We need 400,000 of these a year, two for each toy drone. It turns clockwise, seen from above, straight on a motor's 0.8 mm plain shaft, which stands 6.5 mm out of the motor's face. A fixed cap round the shaft rises 1.15 mm above that face.

It hovers at 27,000 rpm. Full throttle is 31,000 rpm, with 12 g of lift and 0.52 mN m; a jam brings 1.2 mN m. The next rotor, of the same size, has its axis 41 mm away, and the nearest fixed post is 20.4 mm from the axis. It is used indoors, and will hit the odd curtain. A repairer must be able to pull it off, and to tell it at a glance from the anticlockwise one.

Lift at this size wants all the disc there is. Two blades sweep 36.7 mm, which leaves 4.3 mm to the next rotor and about 2 mm to the post. The pitch falls from 30° at the root to 12° at the tip, since the tip moves faster. The chord peaks at 6.8 mm.

I mould it in PA6, which fills a blade only 0.65 mm thick and bends when it hits something. At 60 m/s tip speed an even blade would see ½ × 1,130 × 60² = 2 MPa; the narrower root brings that to about 2.5 MPa, which is little for nylon.

The bore has three flats, 0.36 mm from the axis, that grip the 0.4 mm radius shaft and still let it be pulled off. It is 3.8 mm deep, so the shaft's end is the stop and the hub stays 1.5 mm above the cap. A raised dot on each blade marks the sense and keeps the balance. The dot starts inside the blade, at the middle of its thickness. Started 0.2 mm higher, its flat foot would hang up to 0.14 mm clear of the sloping blade on its trailing side, an undercut that a mould opening along the axis can't form.

The model, in build123d:

```python
"""Clockwise propeller. The hub's foot lies on z = 0, 2.7 mm above the motor's face, and the shaft's axis is Z.

MOTOR_Z, MOTOR_TOP and HUB_Z are heights above the ground that the drone stands on.
"""

import math
from build123d import *

LEAD_IN = 0.3
MARK_D = 1.2
MARK_H = 0.2
MARKED_SECTION = 1
MOTOR_L = 15
SHAFT_OUT = 6.5
MOTOR_Z = 8.7  # its rear rim
MOTOR_TOP = MOTOR_Z + MOTOR_L
HUB_Z, HUB_D, HUB_H = 26.4, 3.7, 4.9
BORE_D, BORE_FLAT = 0.86, 0.36  # three flats at this radius grip the 0.8 shaft
BORE_DEPTH = MOTOR_TOP + SHAFT_OUT - HUB_Z  # the shaft's end is the stop
BLADE_Z = 2.9  # above the hub's foot
CAMBER = 0.05
AEROFOIL = ((-1, 0.3), (-0.65, 0.78), (-0.2, 1), (0.45, 1), (0.85, 0.8), (1, 0.35))  # trailing edge to nose: place on the half chord, share of the thickness
BLADE = ((0.7, 3.2, 30, 0.9), (4, 5, 28, 0.8), (8, 6.6, 22, 0.7), (12.5, 6.8, 17, 0.68), (16, 6.2, 14, 0.66), (18.2, 4.8, 12, 0.65))
UP = (Align.CENTER, Align.CENTER, Align.MIN)


def turned(x, y, angle):
    c, s = math.cos(math.radians(angle)), math.sin(math.radians(angle))
    return (x * c - y * s, x * s + y * c)


def blade_line(chord, pitch, hand, lift=0):
    """A blade's mean line from trailing edge to nose, or with a lift its upper or lower face; hand 1 turns anticlockwise."""
    y, z = turned(chord / 2, 0, pitch)
    return [(hand * y * u, BLADE_Z + z * u + CAMBER * chord * (1 - u * u) + lift * share) for u, share in AEROFOIL]


hand = -1

with BuildPart() as blade:
    for r, chord, pitch, thick in BLADE:
        upper, lower = (blade_line(chord, pitch, hand, side * thick / 2) for side in (1, -1))
        with BuildSketch(Plane.YZ.offset(r)):
            with BuildLine():
                Spline(*upper)
                Line(upper[-1], lower[-1])
                Spline(*lower[::-1])
                Line(lower[0], upper[0])
            make_face()
    loft()
    if hand < 0:
        r, chord, _, thick = BLADE[MARKED_SECTION]
        with Locations((r, 0, BLADE_Z + CAMBER * chord)):  # on the mean line, so that the dot's foot stays inside the sloping blade
            Cone(MARK_D / 2, MARK_D / 2 - 0.05, thick / 2 + MARK_H + 0.1, align=UP)
with BuildPart() as prop:
    with BuildSketch(Plane.XZ) as hub:
        Polygon((0, 0), (HUB_D / 2 - 0.4, 0), (HUB_D / 2, 1.4), (HUB_D / 2, HUB_H), (0, HUB_H), align=None)
        fillet(hub.vertices().group_by(Axis.Y)[-1].sort_by(Axis.X)[-1], 0.7)
    revolve(axis=Axis.Z)
    with PolarLocations(0, 2):
        add(blade.part)
    with BuildSketch():
        Circle(BORE_D / 2)
        RegularPolygon(BORE_FLAT, 3, major_radius=False, mode=Mode.INTERSECT)
    extrude(amount=BORE_DEPTH, mode=Mode.SUBTRACT)
    Cone(BORE_FLAT + LEAD_IN, BORE_FLAT - 0.1, LEAD_IN + 0.1, align=UP, mode=Mode.SUBTRACT)

result = prop.part
```
